A small drone camera must be joined to the face of the motor that keeps it level, turning with it through ±45° at up to 180° a second. Take the centre of the motor's face as origin: three M2.5 threads lie on a 7 mm radius, 120° apart with one straight down, and the camera, 16 g, is centred 46 mm in front and 25 mm below, with a flat side face 16 mm to one side of the axis that has two M2.5 threads 10 mm apart, one above the other. Everything that turns must stay within 45 mm of the motor's axis, and 10,000 arms are needed a year.

The two mounting faces stand square to each other, so one bend in a flat blank joins them. I stamp the arm from 1.5 mm aluminium 5052-H32, which takes a 1.5 mm inside radius without cracking.

The base is 26 mm wide with a rounded end and carries the three motor holes. The bend sets the long flange against the camera's side face, 16 mm off the axis. The flange stands upright, so the camera's weight loads it along its depth and not across its thin sheet.

It runs forward 57 mm from the motor's face and slopes down to the camera's two holes, 46 mm out. Its lowest corner, 35 mm down and 17.5 mm aside, is about 39 mm from the axis, inside the 45 mm allowed. Two 8 mm holes lighten the flange. All screw holes are 2.7 mm. The motor screws go in before the camera, while a key reaches them straight on.

CAD program (FreeCAD, mm):

```python
"""Camera arm. Z = 0 lies on the motor's face and Z points forward, Y down and X toward the camera's side face.
The centre of the motor's face is at X = -14.5, Y = 0."""

import math
import FreeCAD as App
import Part
from FreeCAD import Vector

FRAME_HOLE_D = 2.7
SHEET_T, BEND_R = 1.5, 1.5
BEND_OUT = SHEET_T + BEND_R
ROLL_BACK = -36.5
ROLL_L = 25.5
ROLL_HOLES = [(7, 90), (7, 210), (7, 330)]  # radius, angle
CAMERA_Y = 35
CAMERA_DROP = 25
CAMERA_SIDE = 16
CAMERA_HOLES = 10
CRADLE_WINDOWS = [(14, 2, 8), (28, 12, 8)]


def polar(radius, angle):
    return radius * math.cos(math.radians(angle)), radius * math.sin(math.radians(angle))


def outline(points):
    """A polygon. A third number on a point is the radius of that corner."""
    corners = [Vector(p[0], p[1], 0) for p in points]
    rounds = []
    for i, point in enumerate(points):
        corner = corners[i]
        if len(point) < 3:
            rounds.append([corner])
            continue
        r = point[2]
        back = (corners[i - 1] - corner).normalize()
        ahead = (corners[(i + 1) % len(corners)] - corner).normalize()
        half = back.getAngle(ahead) / 2
        start = corner + back * (r / math.tan(half))
        middle = corner + (back + ahead).normalize() * (r / math.sin(half) - r)
        end = corner + ahead * (r / math.tan(half))
        rounds.append([start, middle, end])
    edges = []
    for here, following in zip(rounds, rounds[1:] + rounds[:1]):
        if len(here) == 3:
            edges.append(Part.Arc(*here).toShape())
        edges.append(Part.LineSegment(here[-1], following[0]).toShape())
    return Part.Face(Part.Wire(edges))


def plate(points, holes):
    sheet = outline(points).extrude(Vector(0, 0, SHEET_T))
    for x, y, d in holes:
        sheet = sheet.cut(Part.makeCylinder(d / 2, SHEET_T, Vector(x, y, 0)))
    return sheet


NECK = 13
ROLL_FACE = ROLL_BACK + ROLL_L
CRADLE_AXIS, CRADLE_REACH = BEND_R - CAMERA_SIDE, CAMERA_Y - ROLL_FACE - BEND_OUT
CRADLE = dict(
    base=[(0, NECK), (CRADLE_AXIS - NECK, NECK, NECK - 0.5), (CRADLE_AXIS - NECK, -NECK, NECK - 0.5), (0, -NECK)],
    flange=[(0, -NECK), (27, -NECK, 12), (CRADLE_REACH + 11, CAMERA_DROP - 9, 8), (CRADLE_REACH + 11, CAMERA_DROP + 10, 8),
            (CRADLE_REACH - 8, CAMERA_DROP + 10, 8), (4, NECK, 3), (0, NECK)],
    base_holes=[(CRADLE_AXIS + polar(*hole)[0], polar(*hole)[1], FRAME_HOLE_D) for hole in ROLL_HOLES],
    flange_holes=[(CRADLE_REACH, CAMERA_DROP + side * CAMERA_HOLES / 2, FRAME_HOLE_D) for side in (-1, 1)] + CRADLE_WINDOWS)


def folded(base, flange, base_holes, flange_holes):
    # x of the flange's outline runs up Z, and its thickness toward -X
    upright = App.Placement(Vector(BEND_OUT, 0, BEND_OUT), App.Rotation(Vector(0, 1, 0), -90))
    section = Part.Face(Part.makePolygon([
        Vector(0, -NECK, 0), Vector(0, NECK, 0), Vector(0, NECK, SHEET_T), Vector(0, -NECK, SHEET_T), Vector(0, -NECK, 0)]))
    bend = section.revolve(Vector(0, 0, BEND_OUT), Vector(0, -1, 0), 90)
    wall = plate(flange, flange_holes).transformed(upright.toMatrix())
    return plate(base, base_holes).fuse(bend).fuse(wall).removeSplitter()


result = folded(**CRADLE)
Part.show(result)
```
